A coloured band is to edge the front left skirt of a robot's base, protect it from scuffs and stiffen it round the wheel opening. Sizes are from the base's centre and the floor. The 2 mm skirt's outside lies at 296 mm in front and 286 at the side, with a 45° corner between, and starts 55 mm up. The opening takes in everything more than 140 mm aside on the front and more than 160 ahead on the side, up to 208 high; the wheel turns in it and must not be touched. Behind the skirt, away from the opening, lies the edge of a floor plate, 55 to 67 mm up. Other bands follow at the centre of the front and, on the side, 28 mm ahead of centre. The maker builds 60 robots a year.

A straight strip would stop at the wheel, just where the skirt is weakest. So the band climbs: 26 mm wide along the bottom, up beside the opening, over its top to 234 mm, round the corner and down again on the side. It is cut as one flat blank from 4 mm 5052 and folded twice by 45°, with a 5 mm inside radius.

Twice the skirt's thickness, it takes the knocks and, bonded to the skirt, holds the cut edge straight. Its inner edge follows the opening exactly, so it takes nothing from the wheel's room. The corners have a 4 mm radius inside and 24 outside.

Four M3 screws, two in front and two at the side, go through band and skirt into the middle of the floor plate's edge, 61 mm up. Alone, they would tie nothing above them: beside the opening and over it, up to 234 mm, the skirt's edge could still spring inward, away from the band. So before the screws are set, the band is bonded to the skirt all round the opening, over its full 26 mm width, with a thin film of structural adhesive. The painted faces are roughened and wiped clean for it, and clamped until it has cured. A spoilt band is therefore changed together with its skirt. At both ends 0.3 mm is left off for the joint with the next band. The outline's edges are broken by 0.2 mm.

The model, in CadQuery:

```python
"""Lower band left."""

import math
import cadquery as cq

EDGE_BREAK = 0.2  # brushed onto the cut edges of every aluminium sheet
CLEARANCE = 3.4
PLAN = [(300, 250, 9), (260, 290, 9)]  # over the bands
BAND_T, BAND_HIGH, SKIRT_T = 4, 26, 2
BAND_SEAM_X = 28
SEAM = 0.6
SKIRT_LOW = 55
DECK_TOP = 330
FLOOR_LOW = SKIRT_LOW
PLATE_T = 12
ARCH_X, ARCH_Y, ARCH_TOP = 160, 140, 208


def arch(grown, radius):
    """Cuts the left front wheel arch, or takes what lies within grown of it."""
    x, y, top = ARCH_X - grown, ARCH_Y - grown, ARCH_TOP + grown
    body = cq.Workplane("XY").box(320 - x, 320 - y, top, centered=False).translate((x, y, 0))
    return body.edges("<X and >Z").fillet(radius).intersect(body.edges("<Y and >Z").fillet(radius))


def base(inset):
    """The front left quarter of the base, at a distance from the bands' outside."""
    (x, y0, radius), (x1, y, _) = PLAN
    shift = inset * math.tan(math.pi / 8)
    return (
        cq.Workplane("XY", origin=(0, 0, SKIRT_LOW))
        .polyline([(0, 0), (x - inset, 0), (x - inset, y0 - shift), (x1 - shift, y - inset), (0, y - inset)])
        .close()
        .extrude(DECK_TOP - SKIRT_LOW)
        .edges("|Z")
        .filter(lambda e: e.Center().x > 1 and e.Center().y > 1)
        .fillet(radius - inset)
    )


start_x, start_y = BAND_SEAM_X + SEAM / 2, SEAM / 2
strip = (
    cq.Workplane("XY")
    .box(320 - start_x, 320 - start_y, SKIRT_LOW + BAND_HIGH, centered=False)
    .translate((start_x, start_y, 0))
)

band = (
    base(0)
    .cut(base(BAND_T))
    .intersect(strip.union(arch(BAND_HIGH, 24)))  # bonded to the skirt all round the opening
    .cut(arch(0, 4))
)

# outline broken on both faces: neither the edges through the sheet nor the bend lines above the arch
band = (
    band.edges()
    .filter(lambda e: abs(e.Length() - BAND_T) > 1e-3)
    .filter(lambda e: abs(e.Center().z - (ARCH_TOP + BAND_HIGH / 2)) > 1e-3)
    .chamfer(EDGE_BREAK)
)

# screw holes lie under their heads
screw_z = FLOOR_LOW + PLATE_T / 2
front_holes = (
    cq.Workplane("YZ", origin=(PLAN[0][0], 0, 0))
    .pushPoints([(30, screw_z), (118, screw_z)])
    .circle(CLEARANCE / 2)
    .extrude(-(BAND_T + SKIRT_T))
)
side_holes = (
    cq.Workplane("XZ", origin=(0, PLAN[1][1], 0))
    .pushPoints([(135, screw_z), (52, screw_z)])
    .circle(CLEARANCE / 2)
    .extrude(BAND_T + SKIRT_T)
)

result = band.cut(front_holes).cut(side_holes)
```
